- Lets the thumb feel where a pipette's delivery ends, then yields for the blow-out and ends that too.
- Heights are from the top of a shoulder in the frame. The shoulder's opening is 10.3 mm across; the bore above it is 13.5 mm.
- The plunger comes down through the sleeve: a 6.8 mm neck, then an 8 mm stem. The stem's step must be caught at 0.5 mm.
- After 3 mm more, the sleeve must land on the shoulder and take the thumb's full 30 N.
- A coil spring, 13.1 mm outside and 11.4 mm inside, stands on the shoulder. It needs its upper seat at 8.7 mm and pushes with 9.4 to 12.4 N.
- The spring holds the sleeve up against a nut at 9.7 mm, adjustable by 0.5 mm each way.
- A sliding nut rises to 1.5 mm below the datum.
- Make 50,000 yearly.

Two stops and a spring seat fit in one turned-looking shape, which is injection moulded in acetal because it must slide in the frame and round the shaft without sticking.

- **First stop:** an inner floor, 1.3 mm thick with a 7.2 mm hole, lets the neck through and catches the stem. The contact ring is π × (4² − 3.6²) = 9.5 mm², so 30 N gives 3.1 MPa.
- **Second stop:** an outer step, 11.1 mm across, waits 3 mm above the shoulder. It lands on π × (5.55² − 5.15²) = 13 mm², or 2.2 MPa. The spring is never pressed solid.
- **Guides:** the 10 mm lower end runs in the shoulder's opening, and the flange in the bore above, so the sleeve stays upright.
- **Flange:** 13.3 mm across and 1 mm thick. The spring pushes under it and the nut limits it from above. The body below is 11.2 mm across and centres the spring.

The model, in CadQuery:

```python
"""Stop sleeve. Its zero is the face that catches the stem, 0.5 mm above the top of the frame's shoulder.

Constants ending in _Z are heights in the pipette, where the shoulder's top lies at 77.5.
"""

import cadquery as cq

BLOW_OUT = 3
NECK_D = 6.8
STEM_D = 8
FIRST_STOP_Z = 78
CALIBRATION_Z = 90
SLEEVE_GATE_X = 6.25
BRAKE_H = 2.8
SHOULDER_Z = (76, 77.5)

top, step = CALIBRATION_Z - BRAKE_H - FIRST_STOP_Z, SHOULDER_Z[1] + BLOW_OUT - FIRST_STOP_Z
sleeve = (
    cq.Workplane("XZ")
    .polyline([
        (NECK_D / 2 + 0.2, -1.3), (5, -1.3), (5.05, step), (5.55, step), (5.6, top - 1), (6.65, top - 1), (6.65, top),
        (STEM_D / 2 + 0.65, top), (STEM_D / 2 + 0.25, top - 1), (STEM_D / 2 + 0.12, 0), (NECK_D / 2 + 0.2, 0),
    ])
    .close()
    .revolve(360, (0, 0, 0), (0, 1, 0))
)

# flat for the gate
gate = (
    cq.Workplane("XY", origin=(SLEEVE_GATE_X, 0, top - 1))
    .box(7 - SLEEVE_GATE_X, 6, 1, centered=(False, True, False))
)

result = sleeve.cut(gate)
```
